A mulcher's push bar bends stems over ahead of the rotor. At each end of the bar I need a piece that does two jobs: it joins bar, post and stay, and it stops stems from slipping off the end. 600 a year.

Datum: the bar's axis at its end.
- The bar is a 60 × 60 mm hollow section.
- The post below it is 60 mm wide fore and aft, centred under the bar, and begins 30 mm below the datum. Its outer face is flush with the bar's end.
- The stay's M20 bolt is 70 mm behind and 45 below. A second lug on the stay's other side shares its load.

The bar takes 4 kN rearward, in the worst case all at one end, which puts 7 kN in the stay. The stop should reach at least 120 mm ahead of the bar and bear 1 kN sideways at its tip.

Bar end and post face are flush, so one flat plate can lie over both and be welded to them. I cut it from 8 mm S355. It covers the bar's whole end: its top edge slopes down only from a corner 42 mm behind the datum and 34 mm above it, and at the bar's rear face it still stands 4 mm above the bar, which leaves a ledge for the seam. With that corner 18 mm ahead of the datum, the edge would be 15 mm too low at the rear face and leave a gap of about 24 × 10 mm, where the seam is broken and rain runs into the tube.

Its lower leg laps the post down to 180 mm below the datum, tapering from 78 mm wide to 66 mm above its rounded end, which gives long seams on a thin-walled tube. Behind the post it widens into an ear with a 22 mm hole for the stay's bolt. Half of the 7 kN bears there with 3,500 / (8 × 20) = 22 MPa, and 21 mm of steel remain behind the hole.

Forward, the same plate runs out as a horn, 143 mm ahead of the bar's front face. A stem that slides along the bar meets it and stays. Sideways it is only 8 mm thick, so that is its weak direction: 105 mm from the tip, where it is 78 mm deep, 1 kN gives about 130 MPa. All outer corners are rounded so that branches slide off.

CAD program (CadQuery, mm):

```python
"""Horn plate. x runs rearward and y up; the bar's axis is at x 78, y 832, and the plate's thickness is centred on z = 0."""

import cadquery as cq

CLEAR = {3: 3.4, 4: 4.5, 5: 5.5, 6: 6.6, 8: 9, 10: 11, 12: 13.5, 16: 17.5, 20: 22}  # ISO 273 medium
STAY_TOP = (148, 787)
HORN_PLATE = [(-95, 874, 36), (120, 866, 60), (180, 818, 30), (180, 760, 28), (118, 748, 16), (110, 652, 28), (48, 652, 28), (38, 768, 30), (10, 794, 30), (-95, 798, 36)]


def plate(corners, t):
    """A flat plate about z = 0."""
    body = cq.Workplane("XY").polyline([(x, y) for x, y, _ in corners]).close().extrude(t / 2, both=True)
    for x, y, r in corners:
        body = body.edges("|Z").edges(cq.selectors.NearestToPointSelector((x, y, 0))).fillet(r)
    return body


result = (
    plate(HORN_PLATE, 8)
    .faces(">Z")
    .workplane(origin=(0, 0, 0))
    .pushPoints([STAY_TOP])
    .hole(CLEAR[20])
)
```
